When the user lets go, a spring must lift the lever of this crimper through 46 degrees. We want at least 0.1 Nm left with the lever open, and no more than 0.6 Nm with it shut, so that it doesn't tire the hand.

Lever shut, x rearward, z up: the pivot is a 7.35 mm bush at x 110.5, z 22. The lever round it is a channel, 9.8 mm wide inside, with room for a radius of 6.4 mm about the pivot. The underside of its web is at z 38.4, meets the walls in 2.4 mm radii and ends at x 80; the spring can push up there. On the fixed side it can push down on a 3.5 mm cross pin at x 90, z 9.7.

It will see 20,000 strokes, greased, in damp places. One per tool, 50,000 a year.

The bush already gives a torsion spring its seat, so the coils go round it and two straight legs run forward, one under the web and one over the cross pin. No extra fixing is needed.

I use 1.6 mm spring steel wire at a mean radius of 5.1 mm. The coils clear the bush by 0.6 mm all round and stay inside the 6.4 mm. About 4.4 turns make it 8.9 mm wide, in 9.8 mm.

With its legs counted as 0.6 of a turn, the rate is 206,000 x 1.6⁴ / (64 x 10.2 x 5) = 410 Nmm per radian. The swing adds 0.33 Nm. Coiled with its legs wider than the open position, it gives about 0.13 Nm open and 0.46 Nm shut.

The wire then sees 32 x 460 / (π x 1.6³) = 1140 MPa, somewhat more inside the coil. The life is to be tested. It is stress relieved and blackened.

The model, in CadQuery:

```python
"""Return spring, as it stands with the lever shut. Here the coils' axis is z, through the origin; the upper leg lies at z = 0 and runs toward -y."""

from math import asin, atan2, cos, degrees, hypot, radians, sin, sqrt
import cadquery as cq

AXIS_Z = 15.5                                       # cable and plunger
PIVOT = (110.5, 22)
LINK_PIN, LINK_L = (93.5, 23.7), 34
OPEN = 44
SHEET = 1.6


def trunnion_x(angle):
    """Where the slider's trunnions stand with the lever raised by that angle."""
    x, z = LINK_PIN[0] - PIVOT[0], LINK_PIN[1] - PIVOT[1]
    a = radians(angle)
    crank_x, crank_z = x * cos(a) + z * sin(a), z * cos(a) - x * sin(a)
    return PIVOT[0] + crank_x - sqrt(LINK_L**2 - (PIVOT[1] + crank_z - AXIS_Z) ** 2)


STROKE = trunnion_x(OPEN) - trunnion_x(0)           # the slider's travel, 11 mm
CORE_TOP = 40
WEB_Z = CORE_TOP - SHEET
SLIDER_FRONT = 55.5
SLIDER_HEAD = 10
TAIL_TOP = 7.7
GUIDE_D = 3.5
GUIDE_PLAY = 0.25                                   # between the slider's tail and the cross pins over it
GUIDES = [(x, TAIL_TOP + GUIDE_PLAY + GUIDE_D / 2) for x in (SLIDER_FRONT + SLIDER_HEAD + STROKE + GUIDE_D / 2, 90)]
SPRING_WIRE, SPRING_R, SPRING_COILS, SPRING_PITCH = 1.6, 5.1, 4, 1.65
SPRING_TIP = (76, WEB_Z - 0.45)                     # the wire's upper edge, where it meets the radius beside the web
SPRING_OVER = 4


def spring_leg(to, beside):
    """Slope and length of a line to that point which passes so far above the pivot."""
    run, rise = PIVOT[0] - to[0], to[1] - PIVOT[1]
    return degrees(atan2(rise, run) - asin(beside / hypot(run, rise))), sqrt(run**2 + rise**2 - beside**2)


UPPER_SLOPE, UPPER_LEG = spring_leg(SPRING_TIP, SPRING_R + SPRING_WIRE / 2)
LOWER_SLOPE, LOWER_LEG = spring_leg(GUIDES[1], -SPRING_R - (SPRING_WIRE + GUIDE_D) / 2)
SPRING_WRAP = 360 * SPRING_COILS + 180 - UPPER_SLOPE + LOWER_SLOPE


def leg_end(coil, end, length):
    point = coil.endPoint() if end else coil.startPoint()
    tangent = coil.tangentAt(end)
    return point + cq.Vector(tangent.x, tangent.y, 0).normalized() * length


def spring_path():
    coil = cq.Wire.makeHelix(SPRING_PITCH, SPRING_PITCH * SPRING_WRAP / 360, SPRING_R).Edges()[0]
    upper = cq.Edge.makeLine(leg_end(coil, 0, -UPPER_LEG), coil.startPoint())
    lower = cq.Edge.makeLine(coil.endPoint(), leg_end(coil, 1, LOWER_LEG + SPRING_OVER))
    return cq.Wire.assembleEdges([upper, coil, lower])


path = spring_path()
d = SPRING_WIRE

result = (
    cq.Workplane("ZX", origin=(SPRING_R, -UPPER_LEG, 0))
    .circle(d / 2)
    .sweep(path, transition="transformed")
)
```
